- Seals the top hatch of an outdoor robot against rain, IP54.
- Below: a welded 3 mm aluminium top with a 330 × 430 mm opening, 12 mm corner radii, and up to 1.5 mm out of flat.
- Above: a 2 mm aluminium lid, 374 × 474 mm with 22 mm corner radii. It bends easily.
- 16 M5 screws, from the hatch's middle: x ±57 and ±171 at y ±226; y ±44 and ±132 at x ±176.
- Each passes a steel washer, 5.3 × 9 × 2 mm, that fixes the gap at 2 mm. The washers must stay put with the lid off.
- The lid is opened for every battery removal.
- 20 a year.

Two things work against this seal: a wavy surface below, and a thin lid that bows up between screws as far as 114 mm apart. A thin, firm gasket would lose its squeeze there.

So I choose soft closed-cell EPDM sponge, 3 mm thick. In the 2 mm gap it is squeezed by 1 mm, a third of its thickness. That is less than the top's 1.5 mm, but the lid bends to meet the washer at every screw, so the sponge has to follow only the wave between neighbouring screws. A single 1.5 mm bow along the 374 mm side, where the screws are 114 mm apart, comes to 1.5 × (114 / 374)² = 0.14 mm there. A short dip of 1 mm would leak, and the lid's own bow uses up part of that 1 mm. So before the gasket goes on, lay a straightedge from screw to screw, and dress the top wherever it dips by more than 0.5 mm. The soft grade also pushes less on the lid, so the lid bows less. Closed cells keep water from soaking through.

It is one frame with a 22 mm land all round, cut by knife from sheet, so there is no joint to leak. Its 8.3 mm holes grip the 9 mm washers, and 6.8 mm of sponge is left on each side of the holes along the straight edges. Adhesive tape on its underside holds it to the top, so the washers stay over their screw holes with the lid off.

The model, in CadQuery:

```python
"""Lid gasket."""

import cadquery as cq

WINDOW_R = 12
PANEL_R = 22
GASKET_HOLE = 8.3  # the foam grips its washers
HATCH = (330, 430)
LID_MARGIN = 22
LID_GASKET_T = 3
LID_SCREW_PITCH, LID_ROW = (114, 88), (-1.5, -0.5, 0.5, 1.5)
LID_SCREWS = [(k * LID_SCREW_PITCH[0], s * (HATCH[1] + LID_MARGIN) / 2) for s in (-1, 1) for k in LID_ROW] + [
    (s * (HATCH[0] + LID_MARGIN) / 2, k * LID_SCREW_PITCH[1]) for s in (-1, 1) for k in LID_ROW]

window = cq.Workplane("XY").rect(*HATCH).extrude(LID_GASKET_T).edges("|Z").fillet(WINDOW_R)

gasket = (
    cq.Workplane("XY")
    .rect(HATCH[0] + 2 * LID_MARGIN, HATCH[1] + 2 * LID_MARGIN)
    .extrude(LID_GASKET_T)
    .edges("|Z")
    .fillet(PANEL_R)
    .cut(window)
    .faces(">Z")
    .workplane(origin=(0, 0, 0))
    .pushPoints(LID_SCREWS)
    .hole(GASKET_HOLE)
)

result = gasket
```
